An upright ram carries the upper die of a bench eyelet press and is pushed down 13 mm by a lever's heel, or 20 mm with no dies fitted. Measured up from its lower end at rest, it slides in 14 mm bores from 39.5 to 62.5 mm and from 100.5 to 116.5 mm; a 3 mm spring pin, set at 30° to the plane in which the lever swings so that it can be driven in past the frame's web, crosses it at 99 mm, where a return spring lifts with up to 62 N in normal use; an M5 screw at 109.5 mm, square to the lever's plane, its point 6.1 mm from the axis, must keep it from turning; and the heel slides on its top at 146.5 mm, pressing with up to 5.1 kN and dragging sideways with about 0.8 kN. Dies screw into the lower end with a 1/4-20 UNC stud 9.5 mm long and seat on its face; 4,000 a year, in damp workshops.

Sliding, a heavy line contact on top and a thread below point to C45 bar: turned, hardened at the top only, ground and chromed. The thread stays soft, so it doesn't turn brittle.

The diameter is 13.94 mm, which leaves 0.06 mm in the bores. The foot is tapped 12 mm deep, so a 9.5 mm stud never bottoms and the die seats on the end face. Round the thread about 120 mm² of steel remains, so 5.1 kN gives some 42 MPa there.

A flat 6 mm from the axis faces the screw with 0.1 mm to spare, which stops the ram turning without clamping it. Over 20 mm of travel the screw sweeps from 107 to 132 mm. The flat runs from 104.5 mm to the top, so it is open at one end for the cutter.

The 3 mm cross hole is drilled through at 99 mm, at 30° to the flat so that the pin passes the web, and both ends have 0.3 mm chamfers.

CAD program (FreeCAD, mm):

```python
"""Ram, its lower end at z = 0. UPPER_GUIDE, RAM_FOOT and PIN_Z are heights above the bench, with the ram at rest."""

import math

import FreeCAD as App
import Part
from FreeCAD import Vector

UPPER_GUIDE = (162, 178)
RAM_D, RAM_FOOT, RAM_L, CHAMFER = 13.94, 61.5, 146.5, 0.3
FLAT_Y, FLAT_L = 6, 42  # the flat runs on inside the upper guide
PIN_D = 3
PIN_ANGLE = -30
STUD_D = 6.35
RAM_THREAD_L, RAM_DRILL_D, RAM_DRILL_L = 12, 5.1, 15
PIN_Z = UPPER_GUIDE[0] - PIN_D / 2

ram = Part.makeCylinder(RAM_D / 2, RAM_L)
ram = ram.makeChamfer(CHAMFER, [e for e in ram.Edges if isinstance(e.Curve, Part.Circle)])
ram = ram.cut(Part.makeCylinder(STUD_D / 2, RAM_THREAD_L))
ram = ram.cut(Part.makeCylinder(RAM_DRILL_D / 2, RAM_DRILL_L))

# the guide screw runs on this flat
flat = Part.makeBox(
    RAM_D, RAM_D, FLAT_L, Vector(-RAM_D / 2, -FLAT_Y - RAM_D, RAM_L - FLAT_L)
)
ram = ram.cut(flat)

for angle in (PIN_ANGLE, PIN_ANGLE + 180):
    direction = Vector(math.cos(math.radians(angle)), math.sin(math.radians(angle)), 0)
    pin_hole = Part.makeCylinder(PIN_D / 2, RAM_D, Vector(0, 0, PIN_Z - RAM_FOOT), direction)
    ram = ram.cut(pin_hole)

result = ram
Part.show(result)
```
